- Hinged front cover for a fused switch box, opened to change fuses. Datum: x from the centreline, y back from the front face, z up from the lower edge, in mm.
- Box: 239 wide, from z 2.5 to 435; its rim is at y 1.7.
- Two hinges, 40 wide, spot-welded at x ±68 under the lower edge; axis at y 21, z -3.
- The box holds live parts at 600 V. An M6 weld stud behind the face at (-70, 26) takes the cover's earth lead.
- A latch 2.5 thick comes out of the box at z 429.8 to 432.3. It spans x -5.5 to 21, hooks over the door's face to the right of x 14, and slides 7.5 left to release.
- Catch bracket behind: 3.2 mm rivets at (49.5, 289), (100, 289), (49.5, 257).
- A 9 mm slotted head at (70, 257) is turned from outside.
- On the box, a bracket starts at y 22 above and screw heads at y 23 beside.
- A hand may pull the upper edge with 160 N.
- 2,000 a year, for dry rooms.

A cover that needs no seal can simply lap over the box. I fold 1.5 mm DC01 steel into a tray of 244 x 438 mm with a lip on all four edges. It is laser-cut, bent on a brake and powder coated. Hinges and earth stud are welded on before coating, and the stud is masked so that the lead's ring meets bare metal: painted hinges are no sure path to earth.

The tray leaves 1 mm to the box at each side and at the hinge end, and 1.5 mm at the top. The lips are 17 mm deep: they cover the box's edge by about 15 mm and end 5 mm short of the bracket above. They also stiffen the thin face.

The latch comes through a notch 29 mm wide and 9.5 mm high. Its right edge lies at x 14.5, so the latch holds 6.5 mm of the face and clears it by 1 mm when slid aside. The notch goes only 3.5 mm back, so the upper lip runs on unbroken behind it.

A 10 mm hole gives the slotted head 0.5 mm all round. Three 3.3 mm holes take the bracket's rivets.

CAD program (build123d, mm):

```python
"""Door."""

from build123d import *

SKIN = 1.5
PLAY = 0.2
DOOR_W, DOOR_H, DOOR_LIP, DOOR_Z = 244, 438, 17, 20
TOP = DOOR_Z + DOOR_H
NOTCH_W, NOTCH_H = 29, 9.5
DOOR_RIVETS = [(49.5, DOOR_Z + 289), (100, DOOR_Z + 289), (49.5, DOOR_Z + 257)]
DEFEAT_X, DEFEAT_Z, DEFEAT_HOLE = 70, DOOR_Z + 257, 10
CUT = Mode.SUBTRACT


def strip(points, t, r=None):
    """The section of a bent strip, from its centre line."""
    with BuildSketch() as section:
        with BuildLine():
            FilletPolyline(*points, radius=(r or t) + t / 2)
        trace(line_width=t)
    add(section.sketch)


def outline(points, r=0, mode=Mode.ADD):
    with BuildSketch() as shape:
        Polygon(*points, align=None)
        if r:
            fillet(shape.vertices(), r)
    add(shape.sketch, mode=mode)


def patch(x0, y0, x1, y1, r=0, mode=Mode.ADD):
    outline([(x0, y0), (x1, y0), (x1, y1), (x0, y1)], r, mode)


def circles(d, points, mode=Mode.ADD):
    with Locations(*points):
        Circle(d / 2, mode=mode)


m, bend, seam = SKIN / 2, 2 * SKIN, SKIN + PLAY
x = DOOR_W / 2 - m
with BuildPart() as p:
    with BuildSketch(Plane.XY.offset(bend)):
        strip([(-x, DOOR_LIP), (-x, m), (x, m), (x, DOOR_LIP)], SKIN)
    extrude(amount=DOOR_H - 2 * bend)
    with BuildSketch(Plane.YZ):
        strip([(DOOR_LIP, m), (m, m), (m, DOOR_H - m), (DOOR_LIP, DOOR_H - m)], SKIN)
    extrude(amount=DOOR_W / 2 - bend, both=True)
    with BuildSketch(Plane.YZ.offset(-x), Plane.YZ.offset(x)):  # the lips meet at the corners
        patch(bend + 0.5, seam, DOOR_LIP, DOOR_H - seam)
    extrude(amount=m, both=True)
    with BuildSketch(Plane.XY.offset(m), Plane.XY.offset(DOOR_H - m)):
        patch(seam - DOOR_W / 2, bend + 0.5, DOOR_W / 2 - seam, DOOR_LIP)
    extrude(amount=m, both=True)
    with BuildSketch(Plane.XZ.shift_origin((0, 0, -DOOR_Z))):
        patch(-NOTCH_W / 2, TOP - NOTCH_H, NOTCH_W / 2, TOP)
        circles(3.3, DOOR_RIVETS)
        circles(DEFEAT_HOLE, [(DEFEAT_X, DEFEAT_Z)])
    extrude(amount=-bend - 0.5, mode=CUT)

result = p.part
```
